- Front of a cage that carries a grinding motor; it also holds the wheel's guard. 50 a year.
- Datum: motor axis; y sideways, z up.
- Motor behind: 7.5 kg, flange 100 mm square, spigot 95 mm across and 3 high. Four M8 screws come forward through its flange on a 115 mm circle, at 45 degrees.
- Guard in front: six M6 screws on a 91 mm circle, the first at 30 degrees, round a 69 mm opening.
- Top plate behind, 22 mm thick, centred at z = 69: M6 at y = ±39, fixed 5 mm dowels at y = ±27, 6 mm proud.
- Side plates behind, 13 mm thick, centred at y = ±66.5: M6 at z = 30 and -2, fixed 5 mm dowel at z = 14, 8 mm proud.
- Loads: 150 N across the axis, 117 mm ahead; 12 N m peak torque.
- The motor's case reaches 100 °C and needs a path for its heat.
- The motor runs on 400 V. Its case is earthed, and its bare flange and M8 screws must earth the cage.

Motor and guard both fasten here on concentric circles, and the plate must also conduct heat. Milled 6061-T6, 12 mm thick and anodised, serves all three.

The spigot's seat is 95 mm across and 3.5 deep, 0.5 more than the spigot, so the motor rests on its flange. The guard's circle lies over that seat, where 8.5 mm of metal remain: 1.4 diameters of M6 thread. The holes reach 1 mm past the seat's wall and notch it in six places, so they are deburred before the motor goes in. The guard's screws may enter the plate by 8.5 mm at most; at 9 mm they would push on the spigot. The motor's M8 threads lie outside it and have the full 12 mm. They are masked for anodising, which would insulate the plate from the motor's earth.

The outline is 100 mm wide round the motor, with 5.3 mm of metal beside the M8 threads. It widens to 146 mm only between z = -13 and 40, where the side plates stand.

The top plate's dowels enter one 5.02 mm hole and one slot 1 mm longer, which takes up the error in their spacing. Seat, hole and slot are cut from the motor's side in one set-up.

CAD program (CadQuery, mm):

```python
"""Front plate."""

from math import radians, tan
import cadquery as cq

SIDES = (-1, 1)  # near, far
CLEAR = {3: 3.4, 4: 4.5, 6: 6.6, 8: 9}
DRILL_POINT = 118
REAM_RUN_OUT, REAM_STOCK = 2, 0.2  # mm, mm on the diameter
LEAD, EDGE = 0.5, 0.3  # lead-in chamfers
FRONT_T, SIDE_T, CAGE_HALF, CAGE_TOP, CAGE_TOP_T = 12, 13, 73, 80, 22
NECK_HALF, FRONT_BOTTOM, EAR_TOP, EAR_BOTTOM = 50, -55, 40, -13
FRONT_BORE, GUARD_CIRCLE = 69, 91
MOTOR_PILOT, MOTOR_PILOT_H, MOTOR_CIRCLE = 95, 3, 115  # IEC 60072 flange FF115
POST_SCREW = (-79, CAGE_TOP - CAGE_TOP_T / 2)
EAR_Y, EAR_SCREWS, EAR_DOWEL, BROW_Y = CAGE_HALF - SIDE_T / 2, (30, -2), 14, 39
DOWEL_D, DOWEL_L = 5, 16
DOWEL_SLIP = DOWEL_D + 0.02
DOWEL_FLOAT = 1
TOP_DOWEL_Y, TOP_DOWEL_DEPTH = 27, 10  # two blind dowels locate the cage top on the front plate


def both_halves(half):
    """A whole outline from the half at +u."""
    return half + [(-u, v) for u, v in reversed(half)]


FRONT_SCREWS = [(s * BROW_Y, POST_SCREW[1]) for s in SIDES] + [(s * EAR_Y, z) for s in SIDES for z in EAR_SCREWS]
TOP_DOWELS = [(-FRONT_T, s * TOP_DOWEL_Y, POST_SCREW[1]) for s in SIDES]
FRONT_OUTLINE = both_halves([(NECK_HALF, FRONT_BOTTOM), (NECK_HALF, EAR_BOTTOM), (CAGE_HALF, EAR_BOTTOM), (CAGE_HALF, EAR_TOP),
                             (NECK_HALF, EAR_TOP), (NECK_HALF, CAGE_TOP)])
SEAT_DEPTH = DOWEL_L - TOP_DOWEL_DEPTH + LEAD

# The plate, with its corners rounded
neck_corners = cq.selectors.BoxSelector((-FRONT_T, -NECK_HALF - 1, EAR_BOTTOM - 1), (0, NECK_HALF + 1, EAR_TOP + 1))
plate = (
    cq.Workplane("YZ")
    .polyline(FRONT_OUTLINE)
    .close()
    .extrude(-FRONT_T)
    .edges("|X")
    .edges(neck_corners)
    .fillet(8)
    .edges("|X and <Z")
    .fillet(14)
    .edges("|X and >Z")
    .fillet(2)
)

# The bore and the motor's pilot, with a lead-in chamfer at the back
pilot = cq.Workplane("YZ", origin=(-FRONT_T, 0, 0)).circle(MOTOR_PILOT / 2).extrude(MOTOR_PILOT_H + LEAD)
plate = (
    plate.pushPoints([(0, 0)])
    .hole(FRONT_BORE)
    .cut(pilot)
    .faces("<X")
    .edges("%CIRCLE")
    .edges(cq.selectors.RadiusNthSelector(-1))
    .chamfer(EDGE)
)

# Through holes: screws, ear dowels, motor bolts and guard screws
plate = (
    plate.pushPoints(FRONT_SCREWS)
    .hole(CLEAR[6])
    .pushPoints([(s * EAR_Y, EAR_DOWEL) for s in SIDES])
    .cskHole(DOWEL_SLIP, DOWEL_SLIP + 2 * EDGE, 90)
    .polarArray(MOTOR_CIRCLE / 2, 45, 360, 4)
    .hole(8)
    .polarArray(GUARD_CIRCLE / 2, 30, 360, 6)
    .hole(6)
)

# A round hole and a slot for a pair of dowels that lie level; the round one ends in the drill's point
slip_r = DOWEL_SLIP / 2
drill_r = round(DOWEL_SLIP - REAM_STOCK, 1) / 2
drill_depth = SEAT_DEPTH + REAM_RUN_OUT
dowel_hole = (
    cq.Workplane("XY", origin=TOP_DOWELS[0])
    .polyline([
        (0, 0),
        (0, slip_r + EDGE),
        (EDGE, slip_r),
        (SEAT_DEPTH, slip_r),
        (SEAT_DEPTH, drill_r),
        (drill_depth, drill_r),
        (drill_depth + drill_r / tan(radians(DRILL_POINT / 2)), 0),
    ])
    .close()
    .revolve(360, (0, 0), (1, 0))
)
slot_face = cq.Workplane("YZ", origin=TOP_DOWELS[1])
dowel_slot = slot_face.slot2D(DOWEL_FLOAT + DOWEL_SLIP, DOWEL_SLIP).extrude(SEAT_DEPTH)
slot_mouth = (
    cq.Workplane("YZ", origin=TOP_DOWELS[1])
    .slot2D(DOWEL_FLOAT + DOWEL_SLIP + 2 * EDGE, DOWEL_SLIP + 2 * EDGE)
    .extrude(EDGE, taper=45)
)
plate = plate.cut(dowel_hole).cut(dowel_slot).cut(slot_mouth)

result = plate
```
